This piece locks a plug-in module to its shelf rail and carries the hand lever that works it. From the pivot's centre, with distances rearward and up: the pivot pin is 4 mm in diameter, and a fixed 4 mm stop pin stands 12 mm back and 7.5 mm up. Between the module's wall and the pins' shoulders there are 2.2 mm. The rail's top lies 4.7 mm below the pivot, with a notch from 10.8 to 17 mm back.

A nylon lever, 1.8 mm thick, lies against the outer face from 4 mm above the pivot upward, and must be fixed to it without standing proud on the wall side. The pair swings 35 degrees to clear the rail, and 2 degrees past shut. When open, a pull of 100 N acts 14 mm above the pivot. Indoor use; 60,000 a year.

The pull of 100 N puts 100 × 14.2/12.8 = 111 N on the stop pin. This bends the toe's arm: 111 × 3.6/(2 × 3.7²/6) = 88 MPa. S355 steel, 2 mm thick, takes that at a quarter of its yield and leaves 0.2 mm of side play.

The outline is flat, so it is pierced and blanked in a die, then tumbled and zinc plated. Its toe reaches 6.9 mm below the pivot, which puts 2.2 mm into the notch. At 35 degrees the lowest point is the round hub, 4.3 mm below the pivot and clear of the rail.

A V-shaped gap behind the pivot takes the stop pin. One flank meets it at 35 degrees open, the other at 2 degrees past shut, so a single pin ends both ways.

The pivot hole is 4.15 mm. Two 2.5 mm holes, countersunk on both faces, take pegs of the lever, which are staked flush.

CAD program (CadQuery, mm):

```python
"""Latch tongue."""

import cadquery as cq

TONGUE_T = 2
TONGUE_HOLE = 4.15
TONGUE = [(-4.2, -4.2, 4), (11.2, -4.2, 0.5), (11.2, -6.9, 1), (14.8, -6.9, 1), (14.8, -3.4, 1), (6, 1.3, 2), (11.3, 11.4, 2), (8.6, 16.2, 3), (2.6, 18.9, 3), (-4.2, 8.6, 3)]
KEYS, KEY_PEG, KEY_SINK = [(-0.2, 8.6), (4, 14.5)], 2.5, 0.5


def outline(corners, thickness):
    """A plate through (x, y, corner radius)."""
    plate = cq.Workplane("XY").polyline([c[:2] for c in corners]).close().extrude(thickness)
    for x, y, r in corners:
        if r:
            corner = cq.selectors.NearestToPointSelector((x, y, thickness / 2))
            plate = plate.edges("|Z").edges(corner).fillet(r)
    return plate


def peg_section():
    """Half of a peg, which hangs from z = 0; as staked it fills the tongue's hole and both countersinks."""
    r, head = KEY_PEG / 2, KEY_PEG / 2 + KEY_SINK
    return [(0, 0), (head, 0), (r, -KEY_SINK), (r, KEY_SINK - TONGUE_T), (head, -TONGUE_T), (0, -TONGUE_T)]


def peg():
    return cq.Workplane("XZ").polyline(peg_section()).close().revolve(360, (0, 0, 0), (0, 1, 0))


tongue = (
    outline(TONGUE, TONGUE_T)
    .faces(">Z")
    .workplane(origin=(0, 0, TONGUE_T))
    .hole(TONGUE_HOLE)
)
for y, z in KEYS:
    tongue = tongue.cut(peg().translate((y, z, TONGUE_T)))

result = tongue
```
